Players run and fall on the top of a sunken sprinkler, and this piece is what they touch. Heights are from the top edge of the turret's steel shell, 44.45 mm across. The turret's core stands 8.5 mm above it, 41.6 mm across, with a bead of 44 mm from 2.4 to 3 mm up that slopes back to 41.6 mm at 5 mm. At 0° the core has a slot 3.2 mm wide, open from 6 mm up. Tools must reach a 2 mm hex socket at (-3, -15.5) and slots for a 7 × 1.8 mm key at (0, 13.25) and (-13, 5), but sand must stay out. When the head is down, a rubber boot 53.8 mm across ends 1 mm below the shell's edge, and its gap round the riser should be sheltered. At most 60 mm may show in the turf. It lies in sun, frost and fertiliser, and comes off now and then for service. 200,000 a year.

The top has to be soft, weatherproof and removable, so it is one piece of compression moulded EPDM. Over the core it is 3 mm thick at the centre, and its crown slopes gently to the edge.

Below the core's bead its bore is 0.45 mm a side smaller than the core, and a groove snaps over the bead. Above the bead the bore is 0.3 mm a side larger than the core, so that the grip doesn't stretch the top. The rubber stretches off the mould's core and off the turret in the same way, so it needs no screws.

The lip is 54 mm across. That just covers the boot and shelters the gap round the riser, and stays inside the 60 mm allowed.

Over each of the three tool points there is a cross of slits, 7 mm long. Slits moulded 1 mm wide would stay open that far, and most turf sand is finer than that. So the top is moulded closed, and thin blades then cut the three crosses in one stroke. They take no rubber out: the slits part for a key, and their edges touch again behind it. That holds only while the top isn't stretched. If the bore gripped the core right up to the top, the rubber there could be stretched by 0.45 / 20.35 = 2.2%, and a 7 mm slit would gape by roughly 0.6 mm. The model draws the cuts 0.05 mm wide, only to show where the blades go. The slits must stand exactly over the sockets, so a lug 3 mm wide inside the rim drops into the core's slot and sets the angle.

The model, in CadQuery:

```python
"""Top cover."""

import math

import cadquery as cq

MODULE = 0.5
PINION = 12
RING = 65
RING_R = MODULE * (RING - PINION) / 2  # where a pinion meshes with a ring
TURRET_H = 30.7
COVER_R = 23.3
COVER_LIP_R = 27
COVER_H = 11.5
CORE_H = 39.2
CORE_RIM_R = 20.8
CORE_BEAD_R = 22
LUG_W = 3
LIFT_AT = (-13, 5)
KEY_L = 7
SLIT_W = 0.05  # only marks the cuts; the blades take no rubber out
NOZZLE_AT = (-3, -17.3, 17.1)
SCREW_AT = (NOZZLE_AT[0], -15.5, 22.6)
ARC_SHAFT_AT = (0, RING_R)

ceiling, grip = CORE_H - TURRET_H, CORE_RIM_R - 0.45
loose = CORE_RIM_R + 0.3  # above the bead, so that the top isn't stretched and its slits stay shut

# the top is a shallow dome of radius 390
chord = math.hypot(COVER_R, 0.7)
sagitta = 390 - math.sqrt(390**2 - (chord / 2) ** 2)
dome_mid = (
    COVER_R / 2 + sagitta * 0.7 / chord,
    COVER_H - 0.35 + sagitta * COVER_R / chord,
)

section = (
    cq.Sketch()
    .arc((0, COVER_H), dome_mid, (COVER_R, COVER_H - 0.7))
    .segment((COVER_R, 4.4))
    .segment((COVER_LIP_R, 4.4))
    .segment((COVER_LIP_R, 1))
    .segment((COVER_LIP_R - 0.2, 0))
    .segment((grip, 0))
    .segment((grip, 2.3))
    .segment((CORE_BEAD_R, 2.4))
    .segment((CORE_BEAD_R, 3))
    .segment((loose, 5))
    .segment((loose, ceiling))
    .segment((0, ceiling))
    .close()
    .assemble()
    .vertices(cq.selectors.NearestToPointSelector((COVER_LIP_R, 4.4, 0)))
    .fillet(2.8)
    .reset()
    .vertices(cq.selectors.NearestToPointSelector((COVER_R, COVER_H - 0.7, 0)))
    .fillet(1.6)
    .reset()
)
cover = cq.Workplane("XZ").placeSketch(section).revolve(360, (0, 0, 0), (0, 1, 0))

# cross slits for the key, cut with blades after moulding
slits_at = [SCREW_AT[:2], ARC_SHAFT_AT, LIFT_AT]
slits = (
    cq.Workplane("XY", origin=(0, 0, ceiling))
    .pushPoints(slits_at)
    .rect(KEY_L, SLIT_W)
    .extrude(COVER_H)
    .pushPoints(slits_at)
    .rect(SLIT_W, KEY_L)
    .extrude(COVER_H)
)

# a lug lines the slits up with the core
lug = cq.Workplane("XY", origin=(CORE_RIM_R - 0.5, 0, ceiling - 1)).box(2, LUG_W, 2.4)

result = cover.cut(slits).union(lug)
```
